This is the cover of a driverless truck's sensor head, 300 a year, with no money for an injection mould. Measure from the lidar's axis and the top of the head plate. The plate runs from 124 mm forward to 66 back and 172 to each side, with wings from 96 forward to 10 back that reach out to 290. Four 14 mm necks, 40 fore and aft and 65 to each side, pass through the roof; rubber washers on them support it 52 mm up. The lidar's own plate lies 55.4 up, and its plug comes through 30 mm back. The lidar stands on that plate and looks all round through a window from 90.4 to 122.4 up. Two M22 lamps stand on the wings, 38 forward and 258 out, and an M22 sounder faces forward, 75 to one side. Wires run beneath, and the truck gets knocked.

Three hundred a year suits vacuum forming over a one-sided tool, in ABS, which is tough and trims easily. Forming wants draft and round edges, so all walls lean 3° and the top edges are rounded, by 8 mm on the wings.

The wall is 3.3 mm as formed. Resting at 52, the roof ends at 55.3, just under the lidar's plate, so the shell is kept in place but carries no part of the lidar. The holes for the necks are 15, half a millimetre clear all round.

In front of the lidar the roof climbs to a crest 90 mm above the plate, which shields the lidar's base from knocks to within 0.4 mm of its top. A crest of 95 would cover the whole base, but also hide the lowest 4.6 mm of the lidar's window from ahead. The wings are lower, at 46, and cover the lamps' wiring.

Lamps, sounder and the lidar's plug all get the same 22.5 mm hole, drilled after trimming. The underside is open, so the shell lifts off over the wiring once the lidar is off with its plate, and lamps and sounder are disconnected.

CAD program (CadQuery, mm):

```python
"""Head shell, in the truck's coordinates: the lidar's axis is at x = -292, y = 0, the top of the head plate at z = 1570, and forward is -x."""

import math
import cadquery as cq

DRAFT = 3
SHELL_T = 3.3
TRIM = 0.1  # allowance for a formed shell's trimmed edge and uneven wall
HEAD_Z = 1570
HEAD_X = (-416, -226)
HEAD_HALF = 172
HEAD_R = 80
HEAD_ROOM = 52
HEAD_ROOF, CREST_Z, CREST_X = HEAD_Z + HEAD_ROOM + SHELL_T, 1660, (-376, -354)  # the crest ends 0.4 below the lidar's window
WING_X, WING_HALF, WING_TOP = (-388, -282), 290, 1616
LIDAR_X = -292
NECK_HOLE = 15
SIDES = (-1, 1)


def sin(degrees):
    return math.sin(math.radians(degrees))


def cos(degrees):
    return math.cos(math.radians(degrees))


def tan(degrees):
    return math.tan(math.radians(degrees))


BEACONS = [cq.Plane(origin=(-330, s * 258, WING_TOP)) for s in SIDES]
SOUNDER = cq.Plane(
    origin=(HEAD_X[0] + 42 * tan(DRAFT), 75, HEAD_Z + 42),
    xDir=(0, 1, 0),
    normal=(-cos(DRAFT), 0, sin(DRAFT)),
)
LIDAR_CABLE = cq.Plane(origin=(LIDAR_X + 30, 0, HEAD_ROOF + TRIM))


def drafted(x, half, front_radius, rear_radius, low, high):
    """A block with drafted walls and rounded corners."""
    outline = (
        cq.Sketch()
        .rect(x[1] - x[0], 2 * half)
        .vertices("<X")
        .fillet(front_radius)
        .reset()
        .vertices(">X")
        .fillet(rear_radius)
        .reset()
    )
    return (
        cq.Workplane("XY", origin=((x[0] + x[1]) / 2, 0, low))
        .placeSketch(outline)
        .extrude(high - low, taper=DRAFT)
    )


def head_body(inset, skirt=0):
    """The solid under the head shell's face: a crest in front of the lidar, and a wing to each side."""
    grow, low = skirt * tan(DRAFT) - inset, HEAD_Z - skirt

    # the ridge, moved in by the inset square to each of its faces
    slope = math.atan2(CREST_Z - HEAD_ROOF, CREST_X[1] - CREST_X[0])
    shift = inset * math.tan(slope / 2)
    crown = (CREST_X[0] - shift, CREST_Z - inset)
    foot = (CREST_X[1] - shift, HEAD_ROOF - inset)
    ridge = (
        cq.Workplane("XZ")
        .polyline([(-440, crown[1]), crown, foot, (-200, foot[1]), (-200, 1500), (-440, 1500)])
        .close()
        .extrude(250, both=True)
        .edges(cq.selectors.NearestToPointSelector((crown[0], 0, crown[1])))
        .fillet(16 - inset)
        .edges(cq.selectors.NearestToPointSelector((foot[0], 0, foot[1])))
        .fillet(8 + inset)
    )

    def on_rim(edge):
        """True for the edges between the walls and the top, not for those across the top."""
        c = edge.Center()
        return c.z > HEAD_Z + 50 and (abs(c.y) > 1 or not -400 < c.x < -240)

    head = (
        drafted(
            (HEAD_X[0] - grow, HEAD_X[1] + grow),
            HEAD_HALF + grow,
            HEAD_R + grow,
            20 + grow,
            low,
            CREST_Z + 10,
        )
        .intersect(ridge)
        .edges()
        .filter(on_rim)
        .fillet(8 - inset)
    )

    wing_top = WING_TOP - inset
    wing = (
        drafted(
            (WING_X[0] - grow, WING_X[1] + grow),
            WING_HALF + grow,
            14 + grow,
            14 + grow,
            low,
            wing_top,
        )
        .faces(">Z")
        .edges()
        .fillet(8 - inset)
    )

    def in_hollow(edge):
        """True for the edges along which the wings meet the head's walls."""
        c = edge.Center()
        return (
            WING_X[0] - 2 < c.x < WING_X[1] + 2
            and 140 < abs(c.y) < HEAD_HALF + 3
            and low + 1 < c.z < wing_top + 0.01
        )

    return head.union(wing).edges().filter(in_hollow).fillet(3 + inset)


shell = head_body(0, -TRIM).cut(head_body(SHELL_T, 1))

for place in [*BEACONS, SOUNDER, LIDAR_CABLE]:
    shell = shell.cut(cq.Workplane(place).workplane(offset=-6).circle(22.5 / 2).extrude(7))

neck_holes = (
    cq.Workplane("XY", origin=(LIDAR_X, 0, HEAD_Z))
    .rarray(80, 130, 2, 2)
    .circle(NECK_HOLE / 2)
    .extrude(HEAD_ROOF + 1 - HEAD_Z)
)
shell = shell.cut(neck_holes)

result = shell
```
